This upright carries a camera boom over a teaching cell, and the boom's height must be adjustable by hand anywhere along it. Measure from the foot, which stands on a plate.

Three brackets hold the foot, on the front and both sides. Each has a 17 mm wide leg against the post and an M5 screw 12 mm up. A fourth bracket, under the boom, clamps on the front face at any height. All use M5 T-nuts for a 6 mm slot, tightened to 2 N m. The boom is 20 mm square and its top is normally 397 mm up. A push-in cap, 3 mm thick, closes the post level with it; the cap's ribbed pin suits a 4.2 mm hole.

Worst load: 50 N down, 194 mm in front of the post's axis. Quantity: 2,000 a year, for classrooms.

T-nuts that clamp at any height need a continuous slot, and stock 20 × 20 aluminium profile has one on all four faces. It needs no tool of our own: saw it square and anodise it.

The length follows from the boom: 397 mm less the 3 mm cap is 394 mm. The profile's 4.2 mm core hole takes the cap's pin as it is, so nothing is drilled or tapped.

The load bends the post with 50 × 0.194 = 9.7 N m. The slotted section has a second moment of about 7,000 mm⁴, so a modulus of 700 mm³, and the stress is 14 MPa. That is far below the yield of 6063-T6. The top turns by 9.7 N m × 0.377 m / (70 GPa × 7,000 mm⁴), about 0.4°, and springs back.

The model, in CadQuery:

```python
"""Post."""

import cadquery as cq

PLATE_T = 8
HEIGHT, PROFILE, PROFILE_R, CORE_D = 405, 20, 1.5, 4.2
SLOT, SLOT_LIP, SLOT_W, SLOT_SIDE, SLOT_DEPTH = 6.2, 1.6, 11, 3.5, 6.1
CAP_T = 3
POST_L = HEIGHT - PLATE_T - CAP_T

face, floor = PROFILE / 2, SLOT_W / 2 - (SLOT_DEPTH - SLOT_SIDE)
side = [
    (face + 1, SLOT / 2),
    (face - SLOT_LIP, SLOT / 2),
    (face - SLOT_LIP, SLOT_W / 2),
    (face - SLOT_SIDE, SLOT_W / 2),
    (face - SLOT_DEPTH, floor),
]
slot = (
    cq.Workplane("XY")
    .polyline(side + [(x, -y) for x, y in reversed(side)])
    .close()
    .extrude(POST_L)
)

post = cq.Workplane("XY").rect(PROFILE, PROFILE).extrude(POST_L).edges("|Z").fillet(PROFILE_R)
for angle in (0, 90, 180, 270):
    post = post.cut(slot.rotate((0, 0, 0), (0, 0, 1), angle))

post = (
    post.edges("|Z")
    .filter(lambda e: min(abs(e.Center().x), abs(e.Center().y)) < face - PROFILE_R - 1)
    .fillet(0.4)
)
post = post.cut(cq.Workplane("XY").circle(CORE_D / 2).extrude(POST_L))

result = post
```
